When a technician cleans a loose fibre plug, this tube lines its ferrule up with the cleaning head. x runs rearward from the front of the closed cap.

- Ferrule: 2.5 mm (IEC 61754-4), enters from the front and must meet no seam or step.
- Head: 2.43 mm across, its tip at x = 7; it turns and slides back inside the tube.
- Plug: its body butts on a face at x = 6.2, with 20 N.
- Cap: seat of 6.2 mm bore from x = 6.65 to a shoulder at x = 10.3, with a groove 0.15 mm deep at x = 8.8. The tube may be put in at any angle and must stay in.
- Lid: closes over the front, floor at x = 0.9. Its ribs leave 4.4 mm between them, with 0.15 mm notches at x = 4.8, by which it is held shut.

The pen sells 200,000 a year, with one tube in each.

Alignment comes first: the bore is 2.6 mm, 0.1 more than the ferrule, with a widened entry. One core pin forms the whole guide length, x = 2.1 to 9.9, so no seam lies in the ferrule's way.

PP is tough enough for snap beads and is injection moulded with the tube lying in the parting.

The front is 4.4 mm across and starts at x = 1.8, clear of the lid's floor. A 0.15 mm bead at x = 4.8 holds the lid. Behind it, a 6.2 mm bush gives the plug its stop at x = 6.2 and passes the push to the cap's shoulder at x = 10.3.

A second bead, at x = 8.8, snaps into the cap's groove. It runs 280 degrees round, so it holds at any angle. One flat, 0.6 mm deep, runs along the bush; the gate sits there, and its stub stays clear of the cap's seat.

The part in OpenSCAD (millimetres):

```openscad
// Guide tube. Leads a loose ferrule on to the head.

$fn = 96;

GUIDE_TUBE_D = 4.4;
GUIDE_TUBE_X = 1.8;
GUIDE_BORE = 2.6;  // for a 2.5 mm ferrule (IEC 61754-4)
// a plug butts on the tube's bush; beads for the lid and the cap
BUSH_D = 6.2;
BUSH_X = [6.2, 10.3];
BEAD = 0.15;
BEAD_X = [4.8, 8.8];
GATE_FLAT = 0.6;  // depth of a flat under the bush, which keeps the gate's stub clear of the cap

tube = GUIDE_TUBE_D / 2;
bore = GUIDE_BORE / 2;
bush = BUSH_D / 2;
front = BUSH_X[0];
rear = BUSH_X[1];
ridge = BEAD_X[0];
barb = BEAD_X[1];

eps = 0.01;

// [x, radius] along the tube
profile = [
    [GUIDE_TUBE_X, bore + 0.15], [GUIDE_TUBE_X, tube - 0.5], [GUIDE_TUBE_X + 0.9, tube],
    [ridge - 0.8, tube], [ridge - 0.2, tube + BEAD], [ridge + 0.1, tube + BEAD], [ridge + 0.55, tube],
    [front, tube], [front, bush],
    [barb - 0.3, bush], [barb, bush + BEAD], [barb + 0.7, bush], [rear, bush - 0.2],
    [rear, bore + 0.3], [rear - 0.4, bore], [GUIDE_TUBE_X + 0.3, bore],
];

module guide() {
    rotate([0, 90, 0])
        rotate_extrude()
            polygon([for (p = profile) [p[1], p[0]]]);
}

module flat() {
    translate([front - eps, -bush, -BUSH_D])
        cube([rear - front + 2 * eps, BUSH_D, bush + GATE_FLAT]);
}

difference() {
    guide();
    flat();
}
```
